An ionisation gauge stands upright beside the coater's round chamber wall. It needs a passage from the chamber that also holds it up.

All distances are from the chamber's upright axis. The wall runs from radius 158 to 162 mm and has a level, radial hole of 20 mm. The gauge sits on an upright cup with its axis at radius 206. Wall and cup are stainless; the cup is 28 mm outside and 24 mm inside, with a 20 mm hole in its side that faces the wall at the same height.

Cup, gauge and clamp weigh about 0.4 kg, and nothing else supports them. Inside is high vacuum, outside is room air. Both joints must be leak-tight, with no pockets that trap gas. We make 40 coaters a year, with one of these on each.

A piece of 20 mm tube in 304 fits both holes and can be TIG welded to wall and cup. Its 2 mm wall equals the cup's, so both melt evenly, and it leaves a 16 mm bore.

Both neighbours are curved, which would normally call for shaped ends. The length of 43 mm avoids that. At the chamber, the square end stands 1 mm inside the wall at its middle and still 0.7 mm at its sides. In the cup it reaches 6 mm in at the middle and 0.6 mm at the sides. So each end comes through all the way round, and two saw cuts finish the part. In front of the end, 18 mm of the cup's bore stays open for the gas.

The wall's seam is welded from inside the chamber. No torch reaches the seam inside the cup, so that one is welded from outside only, with argon inside. Behind it a slit 2 to 3 mm deep stays round the tube. It is open to the cup, so it shuts no gas in, though it gives up its gas slowly.

The weight is no concern: 0.4 × 9.81 × 44 mm on this tube gives 173 / 464 = 0.4 MPa. The tube is electropolished before welding, so that the surface gives off little gas; after welding, the acid would stay in the slit at the cup.

The part in CadQuery (millimetres):

```python
"""Gauge arm. z = 0 is on the cup's axis, 206 from the chamber's, and z points away from the chamber."""

import cadquery as cq

WALL_R = 162
WALL_T = 4
INNER_R = WALL_R - WALL_T
ION_R = 206

outside = 20
inside = 16
z0 = INNER_R - 1 - ION_R
z1 = -6

result = (
    cq.Workplane("XY")
    .workplane(offset=z0)
    .circle(outside / 2)
    .circle(inside / 2)
    .extrude(z1 - z0)
)
```
